A robot's vacuum head lifts 24 bottles and goes down into the case with them. Its valves and hoses need a guard that people notice as it moves.

Origin: centre of the suction plate's underside, z up. The plate is 288 x 182 x 10 mm, with M4 threads in its long sides at x = ±100, z = 5. A Ø35 post rises from the middle, in a rubber grommet that needs a Ø42 hole. Valve units fill x 77 to 139 up to z = 65, and their hoses leave upwards. A separate grille guards the front end.

A conduit clamp with a 20 x 48 foot stands on top at (66, 15), with M4 screws at (66, 17) and (66, 34); it pulls with up to 20 N. Stay within the bottles' 300 x 200 block, and above the caps, which rise to z = −36. 500 a year, as light as you can.

Every gram here comes off the bottles' share of the payload, so the hood is 1.5 mm aluminium 5052, which also bends well. It is laser cut and bent twice into a roof with two sides. No tool is needed.

The sides fit the plate's 182 mm width and make the hood 185 mm wide outside. They are 300 mm long, flush with the bottles, and end at z = −34, about 2 mm above the raised caps. Four Ø5 holes match the threads.

The roof's top is at z = 74. It runs from the back only to x = 78. That carries the clamp's foot, yet leaves the valve units open above for their hoses. The front upper corners of the sides are cut off at 45°.

Cut edges are broken by 0.3 mm, since hands reach in here. Yellow powder coat makes the moving head easy to see.

The part in FreeCAD (millimetres):

```python
"""Gripper hood. Its z = 0 is the top of its roof, 73.85 above the suction plate's underside; x and y are as in the brief.
HOOD_TOP, LID_TOP and MANIFOLD_UNDER are levels from the robot's flange."""

import FreeCAD as App
import Part
from FreeCAD import Vector

THREAD = {4: {"clear": 4.5}}
STAND_SCREWS = [(0, 2), (0, 19)]
ADAPTER_T = 14
HEAD_T = 10
POST_L = 190
LID_TOP = -(ADAPTER_T + HEAD_T + POST_L)
MANIFOLD = (288, 182)
MANIFOLD_T = 10
LID_T = 4
GASKET_T = 1
MANIFOLD_UNDER = LID_TOP - LID_T - 0.85 * GASKET_T - MANIFOLD_T
BOTTLE_PITCH = 50
HOOD_TOP, HOOD_T, HOOD_BEND, HOOD_SKIRT = -155, 1.5, 3, 108
HOOD_BACK, HOOD_ROOF_END, HOOD_FRONT = -150, 78, 150
HOOD_BREAK = 0.3  # of its cut edges, which are brushed
HOOD_SCREWS, HOOD_STAND, HOOD_HOLE = (-2 * BOTTLE_PITCH, 2 * BOTTLE_PITCH), (66, 15), 42


def skirt_outline():
    """A side of the hood, (x, z) from the top of its roof."""
    top = -HOOD_BEND - HOOD_T
    return [(HOOD_BACK, top), (HOOD_BACK, -HOOD_SKIRT), (HOOD_FRONT, -HOOD_SKIRT), (HOOD_FRONT, top - 14),
            (HOOD_FRONT - 10, top - 4), (HOOD_ROOF_END, top - 4), (HOOD_ROOF_END, top)]


def hood_screws():
    return [(x, MANIFOLD_UNDER + MANIFOLD_T / 2 - HOOD_TOP) for x in HOOD_SCREWS]


def rounded_block(half, top, radius):
    """A long block along x, its two upper edges rounded."""
    bottom = -2 * HOOD_SKIRT - top
    block = Part.makeBox(4 * HOOD_FRONT, 2 * half, top - bottom, Vector(-2 * HOOD_FRONT, -half, bottom))
    edges = [e for e in block.Edges
             if abs(e.CenterOfMass.z - top) < 0.01 and abs(e.CenterOfMass.x) < 0.01]
    return block.makeFillet(radius, edges)


def make_gripper_hood():
    half, skirt = MANIFOLD[1] / 2 + HOOD_T, skirt_outline()
    sheet = rounded_block(half, 0, HOOD_BEND + HOOD_T).cut(rounded_block(half - HOOD_T, -HOOD_T, HOOD_BEND))

    outline = [(HOOD_BACK, 1), *skirt[1:-1], (HOOD_ROOF_END, 1)]
    points = [Vector(x, -2 * half, z) for x, z in outline]
    side = Part.Face(Part.makePolygon(points + points[:1])).extrude(Vector(0, 4 * half, 0))
    hood = sheet.common(side)

    holes = [Part.makeCylinder(5 / 2, 4 * half, Vector(x, -2 * half, z), Vector(0, 1, 0)) for x, z in hood_screws()]
    holes.append(Part.makeCylinder(HOOD_HOLE / 2, 6, Vector(0, 0, -5)))
    for x, y in STAND_SCREWS:
        holes.append(Part.makeCylinder(THREAD[4]["clear"] / 2, 6, Vector(x + HOOD_STAND[0], y + HOOD_STAND[1], -5)))
    for hole in holes:
        hood = hood.cut(hole)
    hood = hood.removeSplitter().Solids[0]

    # all edges but those across the sheet's thickness and those along the bends
    spared = (HOOD_T, HOOD_ROOF_END - HOOD_BACK)
    edges = [e for e in hood.Edges if all(abs(e.Length - length) > 0.01 for length in spared)]
    return hood.makeChamfer(HOOD_BREAK, edges)


result = make_gripper_hood()
Part.show(result)
```
